The panel closes an opening in the back of a toy dog and senses a stroking hand. The body's two halves close on it from left and right.

Positions in mm: x toward the tail, y from the middle plane, z above the floor.
- Half outline of the opening, a smooth curve through (20.5, 0), (22.5, 8), (30.5, 13.5), (39, 12.3), (51, 15), (61, 11.4) and (65.4, 0), with 0.15 added all round.
- The back's middle line passes z 84.3 at x 27, 87.5 at x 41 and 91 at x 57; the panel lies flush.
- Each body half has two slots, 7.4 long and 2.2 high: at x 31, z 77.5 to 79.7, y 14.1 to 16.5; and at x 49.5, z 81.8 to 84, y 15.7 to 18.1.
- A 12 mm copper foil goes under the panel at about x 52.
- A hand presses with 50 N at x 43.
- No fastener may show.

Since the body halves close from both sides, the panel can be held by lugs alone. Four of them, 6.6 mm wide and 2 mm thick, reach 3 mm past its edge into the slots, and nothing shows outside.

The 50 N lies nearer the rear pair, which takes about 16 N a lug. Even if a lug bears only at its tip, that gives 16 x 3 / 4.4 mm³ = 11 MPa, low for ABS.

The panel is injection moulded in ABS, with its outside on the body's own curve and a 2 mm wall. Its edge leans 1 degree for draft, which opens the joint line a little toward the top. The slots lie well below the skin, so short legs carry the lugs down to them; their sides lean 4 degrees where the mould's halves shut on each other. Under the rear part the inside is filled out to a flat land, 24 mm across, because foil glued to a double curve would crease.

The part in build123d (millimetres):

```python
"""Back panel."""

import math
from functools import cache
from itertools import accumulate
from build123d import *

WALL = 2.0
DRAFT = 1
SHUT_OFF = 4
BODY = [(-37, 83), (-6, 94, -53, 57, 30, 2), (4, 88, -51, 45, 35, 2), (8, 84.5, -46, 29, 36, 2.1), (13, 84, -31, 16.5, 36, 2.25),
        (18, 83.5, -8, 10, 36, 2.3), (27, 84.3, 18, 8.5, 36.5, 2.4), (41, 87.5, 41, 9, 38, 2.3), (57, 91, 60, 11, 39.5, 2.3),
        (72, 89.5, 76, 18, 37.5, 2.25), (86, 82.5, 89, 27, 30, 2.15), (96, 69, 97, 39, 19, 2.1), (99.3, 54)]
PANEL = [(20.5, 0), (22.5, 8), (30.5, 13.5), (39, 12.3), (51, 15), (61, 11.4), (65.4, 0)]  # half of its outline
PANEL_LUGS = [(31, 13.3, 77.6), (49.5, 14.9, 81.9)]  # x, the panel's edge, underside
LUG_REACH = 3
PANEL_LUG, PANEL_LUG_WIDTH = 2, 7
FOIL_D = 12
PANEL_FOIL = ((52, 0, 87.3), (0.2, 0, -1))


def facing(land):
    return Plane(land[0], z_dir=land[1])


SIDE = Rot(90, 0, 0)


def join(*solids):
    add(list(solids))


def cut(*solids):
    add(list(solids), mode=Mode.SUBTRACT)


def keep(solid):
    add(solid, mode=Mode.INTERSECT)


def lean(z0, z1, draft):
    return abs(z1 - z0) * math.tan(math.radians(draft))


def rod(at, d, z0, z1, draft=DRAFT):
    """A boss, or the pin that forms a hole: d across at its tip z0, growing with the draft toward z1."""
    tip = Plane((*at, z0), x_dir=(0.8, 0.6, 0), z_dir=(0, 0, z1 - z0))
    return Solid.make_cone(d / 2, d / 2 + lean(z0, z1, draft), abs(z1 - z0), tip) if draft else Solid.make_cylinder(d / 2, abs(z1 - z0), tip)


def bar(xs, ys, z0, z1, draft=DRAFT):
    """A rib or pocket: xs by ys at its tip z0, growing with the draft toward z1."""
    (x0, x1), (y0, y1) = sorted(xs), sorted(ys)
    ends = [Wire.make_polygon([(x0 - g, y0 - g, z), (x1 + g, y0 - g, z), (x1 + g, y1 + g, z), (x0 - g, y1 + g, z)]) for z, g in ((z0, 0), (z1, lean(z0, z1, draft)))]
    return Solid.make_loft(ends, ruled=True) if draft else Solid.make_box(x1 - x0, y1 - y0, abs(z1 - z0), Plane((x0, y0, min(z0, z1))))


def about(middle, width):
    return middle - width / 2, middle + width / 2


def curve(ts, values, odd):
    """A cubic spline through values; at the tips of a body, sizes run out straight (odd) and centres level."""
    steps = [b - a for a, b in zip(ts, ts[1:])]
    rates = [(b - a) / h for a, b, h in zip(values, values[1:], steps)]
    slopes = [0.0] * len(ts)
    for _ in range(30):
        for i in range(1, len(steps)):
            slopes[i] = (steps[i] * (3 * rates[i - 1] - slopes[i - 1]) + steps[i - 1] * (3 * rates[i] - slopes[i + 1])) / (2 * (steps[i] + steps[i - 1]))
        if odd:
            slopes[0], slopes[-1] = (3 * rates[0] - slopes[1]) / 2, (3 * rates[-1] - slopes[-2]) / 2

    def at(t):
        k = sum(t > s for s in ts[1:-1])
        u, h = (t - ts[k]) / steps[k], steps[k]
        return (1 + 2 * u) * (1 - u) ** 2 * values[k] + u * (1 - u) ** 2 * h * slopes[k] + u * u * (3 - 2 * u) * values[k + 1] + u * u * (u - 1) * h * slopes[k + 1]

    return at


def sections(rows):
    """Point (t along, turn round) on a body whose sections pass through rows (A, B, half width, fullness[, shift of the widest line])."""
    rows = [(*rows[0], *rows[0], 0, *rows[1][5:]), *rows[1:-1], (*rows[-1], *rows[-1], 0, *rows[-2][5:])]
    sizes = [((ax + bx) / 2, (ay + by) / 2, half, (ax - bx) / 2, (ay - by) / 2, n, sum(shift)) for ax, ay, bx, by, half, n, *shift in rows]
    run = [0, *accumulate(math.dist(p[:2], q[:2]) + math.dist(p[2:4], q[2:4]) + 2 * math.dist(s[:3], t[:3]) for p, q, s, t in zip(rows, rows[1:], sizes, sizes[1:]))]
    laws = [curve([r / run[-1] for r in run], column, k in (2, 3, 4)) for k, column in enumerate(zip(*sizes))]
    section = cache(lambda t: [law(t) for law in laws])

    def point(t, turn):
        x, y, half, dx, dy, n, shift = section(t)
        c, s = math.cos(math.radians(turn)), math.sin(math.radians(turn))
        r = (abs(c) ** n + abs(s) ** n) ** (-1 / n)
        across = r * c + shift * (1 - (r * c) ** 2)
        return Vector(x + dx * across, y + dy * across, half * r * s)

    return point


def lofted(rings, tolerance):
    """A solid under a smooth surface through open rings of points."""
    for ring in (rings[0], rings[-1]):
        middle = sum(ring, Vector()) / len(ring)
        normal = sum(((a - middle).cross(b - middle) for a, b in zip(ring, ring[1:])), Vector()).normalized()
        ring[:] = [p - normal * (p - middle).dot(normal) for p in ring]
    surface = Face.make_surface_from_array_of_points(rings, tol=tolerance, min_deg=3)
    first, last, one, other = surface.edges().sort_by(SortBy.LENGTH)
    ends = [Face(Wire([e, Edge.make_line(e @ 1, e @ 0)])) for e in (first, last)]
    return Solid(Shell([surface, Face.make_surface_from_curves(one, other.reversed()), *ends]))


def skin(rows, wall=0, toward=90, lift=lambda y: 0):
    """The body of rows, less a wall all round; true on the side toward that turn (0: A, 90: +Z, 180: B) and somewhat past its parting."""
    point = sections(rows)

    def inside(t, turn):
        p = point(t, turn)
        normal = (point(t + 1e-4, turn) - p).cross(point(t, turn + 0.01) - p).normalized()
        p -= normal * wall * math.copysign(1, normal.dot(2 * p - point(t, turn + 180) - p))
        return p + Vector(0, 0, lift(p.Y))

    return lofted([[inside(0.008 + 0.984 * i / 71, toward + 6 * k) for k in range(-21, 22)] for i in range(72)], 0.03)


def inset(points, by):
    """The face inside a smooth closed line through points, seen along Z, drawn in by so much."""
    line = Edge.make_spline([(p[0], p[1]) for p in map(tuple, points)], periodic=True)
    anticlockwise = math.copysign(1, sum((line @ (k / 60)).cross(line % (k / 60)).Z for k in range(60)))
    moved = [line @ (k / 90) + Vector(0, 0, anticlockwise * by).cross(line % (k / 90)) for k in range(90)]
    return Face(Wire([Edge.make_spline(moved, periodic=True)]))


def plan(half_outline, by):
    """The outline of a let-in piece, the same on both sides, drawn in by so much."""
    half = Edge.make_spline(half_outline, tangents=[(0, 1, 0), (0, -1, 0)], scale=False)
    return inset([half @ (k / 40) for k in range(40)] + [(p.X, -p.Y) for p in (half @ (1 - k / 40) for k in range(40))], by)


@cache
def body_skin(wall, toward):
    """Back (0) or belly (180) of the body, upright."""
    return SIDE * skin(BODY, wall, toward)


with BuildPart() as room:
    add(body_skin(WALL, 0))
    cut(facing(PANEL_FOIL) * rod((0, 0), FOIL_D + 12, 0, -4, 0))  # land for the electrode
    cut(*[bar(about(x, PANEL_LUG_WIDTH), (s * (edge - 2.2), s * (edge + 2)), z, 95, SHUT_OFF) for x, edge, z in PANEL_LUGS for s in (-1, 1)])
with BuildPart() as panel:
    add(Solid.make_loft([Pos(0, 0, z) * plan(PANEL, lean(77, z, DRAFT)).outer_wire() for z in (77, 93)], ruled=True))
    keep(body_skin(0, 0))
    cut(room.part)
    join(*[bar(about(x, PANEL_LUG_WIDTH - 0.4), (s * (edge - 1), s * (edge + LUG_REACH)), z, z + PANEL_LUG, 0) for x, edge, z in PANEL_LUGS for s in (-1, 1)])  # lugs

result = panel.part
```
